Electrical enclosure under the front of a wooden work table; one per machine, 1,000 a year. A metal lid closes it above, so that no live part faces the wood. The lid's lip, turned down inside the rear wall, takes two 2.9 mm screws, 100 mm apart and 5 mm below the box's top edge.

- Inside: a power supply 101.6 x 50.8 x 27.6 mm, fixed at 95.25 x 44.45 mm, and a circuit board 46 x 78 mm, fixed at 36 x 68 mm. Both stand on 8 mm spacers.
- Operator's side: a rocker switch, cut-out 22 x 28 mm, 28 mm deep; a speed knob on a 7 mm bush, with a locating tab 7.8 mm beside it.
- Rear: a mains inlet, cut-out 27 x 31 mm, 23 mm deep; three M12 cable glands.
- About 16 W of heat. Pins and lint fall everywhere, so no open vents.
- Earth connection for mains and metalwork.
- Knees pass below: no more than 60 mm under the table.
- Fixed from below with 4.2 mm wood screws.

Without vents, the walls must shed the heat, so the box is steel sheet. Its floor and four walls have about 0.117 m². At 10 W/m²K, 16 W warms them by some 14 K.

The air round the supply gets hotter still, and this sets the size. Open-frame supplies commonly give full power up to 50 °C and stop at 70 °C. From inside air to room, a closed steel box passes about 5.5 W/m²K. A box just large enough for its contents, 160 x 130 mm, has 0.05 m²; even with a little lost through the lid, its air would warm by 50 to 60 K, to 75 °C or more in a 25 °C room. At 320 x 200 mm the rise is some 25 K, which keeps the air near 50 °C. In a warmer room the supply may no longer give full power.

The contents alone need less. Supply and board side by side take 147.6 mm, and gaps of 3 to 4 mm would make the width 160 mm. Switch, supply and inlet behind one another would lead to 130 mm of depth. The supply's top is 35.6 mm above the underside, so 51 mm of height leaves room for wires and stays under the 60 mm limit.

Over its flanges the box takes 350 mm, of about 370 mm between the stand's left bearer and the blower. So its middle must come 612 mm from the left end of the table top. The top's designer is asked for the wood screws' four pilot holes there, 336 x 100 mm apart, the front pair 75 mm from the front edge. The three cable clips behind the box must come 300 mm from that edge, so that the cables have room to bend. The lid's designer is asked for a lid of 350 x 197 mm, with a lip 317 mm long.

Sheet of 1 mm DC01 is laser-cut as a cross and folded, which needs no special tool. Two side flanges of 15 mm take the wood screws, which are reached from below. The upright corners are left open by a fraction of a millimetre, too little for a pin, except at the very top, where the side walls curve out into the flanges; there the table top shelters them. The 3 mm bend reliefs are down at the floor, where nothing falls in.

The speed dial is engraved by the same laser. Paint is kept off the earth stud and the lid's screws, for good contact.

CAD program (build123d, mm):

```python
"""Control box. Shut against pins and lint; its steel walls must shed the supply's heat."""

from math import atan2, cos, degrees, radians, sin
from build123d import *

REAR = (0, 1, 0)
FRONT = (0, -1, 0)
UP = (0, 0, 1)
DOWN = (0, 0, -1)
ON = (Align.CENTER, Align.CENTER, Align.MIN)
CUT = Mode.SUBTRACT
SIDES = (-1, 1)
CLEAR = {2.5: 2.9, 3: 3.4, 4: 4.5, 5: 5.5, 6: 6.6, 8: 9}  # clearance holes


def polar(r, angle, centre=(0, 0)):
    return (centre[0] + r * cos(radians(angle)), centre[1] + r * sin(radians(angle)))


def grid(centre, dx, dy):
    return [(centre[0] + i * dx / 2, centre[1] + j * dy / 2) for i in SIDES for j in SIDES]


def row(count, pitch, middle=0):
    return [middle + (k - (count - 1) / 2) * pitch for k in range(count)]


TICK_DEPTH = 0.3
BOX_W = 320  # width and depth give the walls enough area to shed 16 W
BOX_D = 200
BOX_H = 51
BOX_T = 1
BOX_R = 1
BOX_FLANGE = 15
BOX_GAP = 0.3  # open corners
BOX_LID_SCREWS = [(x, BOX_D, BOX_H - 5) for x in row(2, 100)]
BOX_SCREWS = grid((0, BOX_D / 2), BOX_W + BOX_FLANGE + 1, 100)
PANEL_Z = 24
ROCKER_X = -50
ROCKER_CUT = (22, 28)
KNOB_X = 53
POT_D = 7
POT_TAB = 7.8
DIAL_R, DIAL_TICKS, DIAL_SWEEP = (11.5, 14.5), 11, 300
INLET_X, INLET_CUT, GLAND_X, GLAND_Z = -52, (27, 31), (8, 34, 60), 30  # IEC 60320 C14 with fuse drawer
BOARD_L = 46
BOARD_W = 78
BOARD_AT = (53, 70)
BOARD_HOLES = grid((0, 0), BOARD_L - 10, BOARD_W - 10)
SUPPLY_L = 101.6
SUPPLY_W = 50.8
SUPPLY_AT = (-24, 68)
SUPPLY_HOLES = grid((0, 0), SUPPLY_L - 6.35, SUPPLY_W - 6.35)
EARTH_STUD = (-18, 116)
BOX_SIDE_LINE = [(s * x, z) for s in SIDES for x, z in [
    (BOX_W / 2 + BOX_FLANGE, BOX_H - BOX_T / 2), ((BOX_W - BOX_T) / 2, BOX_H - BOX_T / 2), ((BOX_W - BOX_T) / 2, BOX_T / 2)][::-s]]
BOX_END_LINE = [(BOX_T / 2, BOX_H), (BOX_T / 2, BOX_T / 2), (BOX_D - BOX_T / 2, BOX_T / 2), (BOX_D - BOX_T / 2, BOX_H)]
BOX_RELIEF = BOX_T + BOX_R + 1


def aim(at, z, x=None):
    """A place at a point, with its z along a direction."""
    return Location(Plane(origin=at, z_dir=z, x_dir=x))


def outline(points, plane=Plane.XY):
    """A closed outline through (x, y) or (x, y, corner radius)."""
    with BuildSketch(plane) as sketch:
        with BuildLine():
            Polyline(*[p[:2] for p in points], close=True)
        make_face()
        for x, y, radius in (p for p in points if len(p) == 3 and p[2]):
            fillet(sketch.vertices().sort_by_distance((x, y, 0))[0], radius)
    return sketch.sketch


def folded(line, t, r, plane=Plane.XY):
    """The section of a strip t thick along a middle line, bent at the inside radius r."""
    ways = [atan2(b[1] - a[1], b[0] - a[0]) for a, b in zip(line, line[1:])]
    left, right = [], []
    for point, before, after in zip(line, ways[:1] + ways, ways + ways[-1:]):
        turn = atan2(sin(after - before), cos(after - before))
        reach, across = t / 2 / cos(turn / 2), degrees(before + turn / 2) + 90
        radii = (0, 0) if abs(turn) < 1e-6 else (r, r + t) if turn > 0 else (r + t, r)
        left.append((*polar(reach, across, point), radii[0]))
        right.append((*polar(-reach, across, point), radii[1]))
    return outline(right + left[::-1], plane)


def holes(points, way, d, depth):
    """Flat-ended holes from each point along a direction."""
    with Locations(*[aim(p, way) for p in points]):
        Cylinder(d / 2, depth, align=ON, mode=CUT)


def at_z(points, z):
    return [(*p, z) for p in points]


DIAL_ANGLES = row(DIAL_TICKS, DIAL_SWEEP / (DIAL_TICKS - 1), 90)
STANDOFFS = [(at[0] + x, at[1] + y) for at, places in ((BOARD_AT, BOARD_HOLES), (SUPPLY_AT, SUPPLY_HOLES)) for x, y in places]

with BuildPart() as box:
    floor = BOX_T / 2
    with Locations((0, BOX_D / 2)):
        Box(BOX_W - 2 * BOX_RELIEF, BOX_D - 2 * BOX_RELIEF, BOX_T, align=ON)
    for line, plane, width in ((BOX_SIDE_LINE, Plane.XZ.offset(-BOX_D / 2), BOX_D), (BOX_END_LINE, Plane.YZ, BOX_W)):
        half = len(line) // 2
        for wall, way in ((line[:half], 1), (line[:half - 1:-1], -1)):  # a bend between the corner reliefs, and the wall above it
            x = wall[-1][0]
            extrude(folded([(x, BOX_RELIEF), (x, floor), (x + way * (BOX_RELIEF - floor), floor)], BOX_T, BOX_R, plane), width / 2 - BOX_RELIEF, both=True)
            extrude(folded([*wall[:-1], (x, BOX_RELIEF)], BOX_T, BOX_R, plane), width / 2 - BOX_T - BOX_GAP, both=True)
    for x, y, (w, h) in ((ROCKER_X, 0, ROCKER_CUT), (INLET_X, BOX_D, INLET_CUT)):
        with Locations((x, y, PANEL_Z)):
            Box(w, 2 * BOX_T, h, mode=CUT)
    holes(BOX_LID_SCREWS, FRONT, 3.2, BOX_T)
    holes([(KNOB_X, 0, PANEL_Z)], REAR, POT_D + 0.2, BOX_T)
    holes([(KNOB_X - POT_TAB, 0, PANEL_Z)], REAR, 2.4, BOX_T)
    holes([(x, BOX_D, GLAND_Z) for x in GLAND_X], FRONT, 12.2, BOX_T)
    holes(at_z(STANDOFFS, 0), UP, 4.2, BOX_T)
    holes([(*EARTH_STUD, 0)], UP, 4, BOX_T)
    holes(at_z(BOX_SCREWS, BOX_H), DOWN, CLEAR[4], BOX_T)
    with BuildSketch(Plane.XZ):  # the speed dial
        for angle in DIAL_ANGLES:
            with Locations(polar(sum(DIAL_R) / 2, angle, (KNOB_X, PANEL_Z))):
                Rectangle(DIAL_R[1] - DIAL_R[0], 0.3, rotation=angle)
    extrude(amount=-TICK_DEPTH, mode=CUT)

result = box.part
```
